A laboratory centrifuge bucket hangs between two facing pivots and swings on them through 90° as the rotor speeds up. This part is one pivot. It is fixed in a steel wall and does not turn.

Distances are from the wall's front face, which is the datum.

- Wall: 16 mm thick, with an 18 H6 through bore whose front mouth is rounded to R1.5.
- In front: the bucket's greased socket needs a 23 mm round surface ending 10 mm from the datum.
- Behind: a loose collar, 14.1 mm bore and 6 mm long, with 0.3 mm chamfers at both ends of the bore, rests on the wall's rear face. A DIN 471 14 × 1 ring retains it, with 0.15 to 0.65 mm of end play.
- Load: 20 kN across the axis, 5 mm in front of the datum, from zero to full on every run.
- No play in the wall; replaceable when worn.
- Washing, 70% ethanol and 121 °C steam.
- 12,000 a year.

The bore grips from 1.5 mm behind the datum, so the load has a 6.5 mm lever. In an 18.04 mm shank that gives about 226 MPa of bending where the grip starts. I use 17-4PH stainless aged to about 42 HRC, which yields near 1170 MPa and resists the cleaning.

The pin is turned from bar, aged, then ground on the head, shoulder, root and shank. It is passivated and blackened.

- **Shank:** 18.04 mm, held to h5, for a press fit of 0.020 to 0.040 mm. A 0.6 mm taper leads it in. It stops 0.1 mm short of the rear face, so the collar rests on the wall.
- **Root:** R1.2 under the head, which clears the bore's R1.5 mouth.
- **Head:** 23 × 10 mm, with an R2 outer edge.
- **Tail:** 14 mm. The 13.4 × 1.1 mm groove starts 22.3 mm from the datum, giving the collar 0.4 mm of play with the ring against the groove's far side. A further 2.5 mm of tail backs the ring.

The model, in FreeCAD:

```python
"""Pivot pin."""

import math

import FreeCAD as App
import Part
from FreeCAD import Vector

SEAT = 62.5  # wall's front face (z = 0 here), from midway between the facing pivots
BORE_D = 18
SPOT = 78.5  # wall's rear face, from the same middle
HEAD_D = 23
HEAD_L = 10
HEAD_R = 2
ROOT_R = 1.2
SHANK_D = BORE_D + 0.04  # press fit at its tightest
SHANK_SHORT = 0.1  # the shank ends this far short of the wall's rear face
LEAD_L = 0.6
LEAD_ANGLE = 20
TAIL_D = 14
TAIL_R = 0.4
TAIL_L = 2.5  # beyond the groove
TAIL_CHAMFER = 0.5
END_PLAY = 0.3  # between collar and groove
BREAK = 0.3
COLLAR_L = 6
GROOVE_D = 13.4
GROOVE_W = 1.1
GRIP = SPOT - SEAT
GROOVE_AT = GRIP + COLLAR_L + END_PLAY
SHANK_L = GRIP - SHANK_SHORT
TAIL_END = GROOVE_AT + GROOVE_W + TAIL_L


def circles(shape, d, z):
    """Circular edges of diameter d at height z."""
    return [
        e
        for e in shape.Edges
        if isinstance(e.Curve, Part.Circle)
        and abs(e.Curve.Radius - d / 2) < 1e-4
        and abs(e.Curve.Center.z - z) < 1e-4
    ]


# Head
pin = Part.makeCylinder(HEAD_D / 2, HEAD_L, Vector(0, 0, -HEAD_L))
pin = pin.makeFillet(HEAD_R, circles(pin, HEAD_D, -HEAD_L))
pin = pin.makeChamfer(BREAK, circles(pin, HEAD_D, 0))

# Shank, with a lead-in for the press
pin = pin.fuse(Part.makeCylinder(SHANK_D / 2, SHANK_L - LEAD_L)).removeSplitter()
pin = pin.makeFillet(ROOT_R, circles(pin, SHANK_D, 0))
lead_r = SHANK_D / 2 - LEAD_L * math.tan(math.radians(LEAD_ANGLE))
lead = Part.makeCone(SHANK_D / 2, lead_r, LEAD_L, Vector(0, 0, SHANK_L - LEAD_L))
pin = pin.fuse(lead).removeSplitter()

# Tail and ring groove
tail = Part.makeCylinder(TAIL_D / 2, TAIL_END - SHANK_L, Vector(0, 0, SHANK_L))
pin = pin.fuse(tail).removeSplitter()
pin = pin.makeFillet(TAIL_R, circles(pin, TAIL_D, SHANK_L))
pin = pin.makeChamfer(TAIL_CHAMFER, circles(pin, TAIL_D, TAIL_END))
groove_base = Vector(0, 0, GROOVE_AT)
groove = Part.makeCylinder(HEAD_D / 2, GROOVE_W, groove_base).cut(
    Part.makeCylinder(GROOVE_D / 2, GROOVE_W, groove_base)
)
pin = pin.cut(groove)

result = pin
Part.show(result)
```
